A lifting boom swings on a 50 mm pin between two carriage plates whose inner faces are 276 mm apart, and this part joins the boom to that pin. It receives two flanged bronze bushes, 60 mm outside and 45 mm long with flanges 5 mm thick, one from each end, and it is carried by the boom's two 8 mm side plates, centred 48 mm each side of the middle. The cylinder at full pressure loads the pivot with 90 kN; the joint is greased through the pin, works in dust and rain, and may have 1 mm of side play. Six are needed a year.

Length follows from the gap: 276 less two 5 mm flanges and 1 mm of play leaves 265 mm.

The bushes sit at the ends and the boom's plates near the middle, so the boss works as a beam. Each side carries 45 kN over 62 mm, from a bush's centre to a plate, or 2.8 kN m. A tube 90 mm outside and 60 mm inside has a section modulus of 57,400 mm³ and sees 49 MPa. Each bush bears 45 kN on 50 × 45 mm, or 20 MPa.

I turn it from thick-walled S355 tube, which welds well to the side plates. The 60 mm bore runs straight through; the 175 mm between the bushes holds grease. Welding pulls the bore out of true, so both seats are finished afterwards in one line. Chamfers of 1 mm lead the bushes in.

CAD program (FreeCAD, mm):

```python
"""Boom boss."""

import FreeCAD as App
import Part
from FreeCAD import Vector

CARRIAGE_Y = 144
CARRIAGE_T = 12
BUSH = {50: (60, 45, 75, 5), 40: (50, 35, 64, 4), 30: (38, 30, 50, 3.5)}  # pin: seat, length, flange, its thickness


def turned(*profile):
    """A piece turned about z from its half section (r, z)."""
    points = [Vector(r, 0, z) for r, z in profile]
    face = Part.Face(Part.makePolygon(points + points[:1]))
    return face.revolve(Vector(0, 0, 0), Vector(0, 0, 1), 360)


def sleeve(outside, inside, length, edge=1):
    """The half section of a chamfered sleeve that stands on z = 0."""
    a, b = inside / 2, outside / 2
    return (a + edge, 0), (b - edge, 0), (b, edge), (b, length - edge), (b - edge, length), (a + edge, length), (a, length - edge), (a, edge)


CARRIAGE_GAP = 2 * CARRIAGE_Y - CARRIAGE_T
BOOM_BOSS_L = CARRIAGE_GAP - 1 - 2 * BUSH[50][3]


def make_boom_boss():
    return turned(*sleeve(90, BUSH[50][0], BOOM_BOSS_L))


result = make_boom_boss()
Part.show(result)
```
